A cam roller in the forked tail of a steady rest's arm turns on this pin. Positions are from the middle of the fork.

- Fork: 124 mm over its cheeks, 66 mm between them, bored 60 mm.
- Roller: 63.8 mm wide, with a composite bush of 60 mm bore and 60 mm length that needs 0.03 mm of play.
- Load: up to 169 kN, always on the same side of the pin, while the roller rocks slowly.
- An M10 set screw reaches the pin at +47, in one cheek. Lubricating oil arrives at the same height from the other side.
- Oil must reach the bush and leave freely at both its ends, so that no pressure builds up behind a nearby lip seal.
- The pin is pushed in from the side and must not stand out of the cheeks.
- 20 a year.

A bush that rocks under 169 kN needs a hard, smooth pin. I turn it from 16MnCr5, case-harden it where the bush runs and grind it to 59.97 mm, which gives the play. It is 124 mm long, flush with the cheeks.

Carried at the cheeks' middles, 95 mm apart, with the load spread over 60 mm, it bends at about 140 MPa at the middle, where the oil hole weakens it.

A groove at +47, 12 mm wide and 1.5 mm deep, takes the set screw's point and lets the oil round to a cross hole. From there a plugged lengthwise drilling leads to a second cross hole at the middle.

Both cross holes open on the unloaded side. There a flat 0.5 mm deep runs the full width of the roller, so oil passes out at both ends of the bush. The flat is milled before hardening. A 4 mm long lead-in helps the pin through roller and fork.

The groove runs all round, so the set screw holds the pin at any angle, and once the pin is in, the flat is hidden: without a mark it could end up under the load. So the plugged end has a punch mark 1 mm deep, 20 mm from the centre toward the flat. The fitter turns that mark away from the cam before tightening the set screw.

CAD program (CadQuery, mm):

```python
"""Follower pin."""

import cadquery as cq

AXLE_D = 60
EDGE = 1
RUN = 0.03
AXLE_LEAD = (4, 1.5)
LOCK_W = 12
LOCK_DEEP = 1.5
TAIL_W = 124
PIN_LOCK_Z = 47
FOLLOWER_W = 63.8

OIL_PLUG = (8, 1)
PIN_FEEDS = [(0, PIN_LOCK_Z), (0, 0)]  # on the unloaded side
PIN_FLAT = 0.5  # leads the oil from that hole to both ends of the bush
MARK_Y, MARK_DEEP = 20, 1  # punch mark that shows the flat's side

r = (AXLE_D - RUN) / 2
end = TAIL_W / 2
lead_length, lead_depth = AXLE_LEAD
groove_r = AXLE_D / 2 - LOCK_DEEP
groove_low, groove_high = PIN_LOCK_Z - LOCK_W / 2, PIN_LOCK_Z + LOCK_W / 2

# Shaft with its lead, lock groove and edge chamfer
pin = (
    cq.Workplane("XZ")
    .polyline([
        (0, -end),
        (r - lead_depth, -end),
        (r, -end + lead_length),
        (r, groove_low),
        (groove_r, groove_low),
        (groove_r, groove_high),
        (r, groove_high),
        (r, end - EDGE),
        (r - EDGE, end),
        (0, end),
    ])
    .close()
    .revolve(360, (0, 0), (0, 1))
)

# Oil flat
pin = pin.cut(
    cq.Workplane("XY", origin=(0, AXLE_D / 2, 0)).box(AXLE_D, 2 * PIN_FLAT, FOLLOWER_W)
)

# Oil way, tapped for the plug
size, pitch = OIL_PLUG
pin = (
    pin.faces(">Z")
    .workplane(origin=(0, 0, end))
    .cboreHole(size - pitch, size, 10, TAIL_W / 2 + 3)
)

# Punch mark on the plugged end, in line with the flat
pin = pin.cut(
    cq.Solid.makeCone(0, MARK_DEEP, MARK_DEEP, cq.Vector(0, MARK_Y, end - MARK_DEEP))
)

# Oil feeds
feeds = (
    cq.Workplane("XZ", origin=(0, AXLE_D / 2, 0))
    .pushPoints(PIN_FEEDS)
    .circle(4 / 2)
    .extrude(AXLE_D / 2)
)

result = pin.cut(feeds)
```
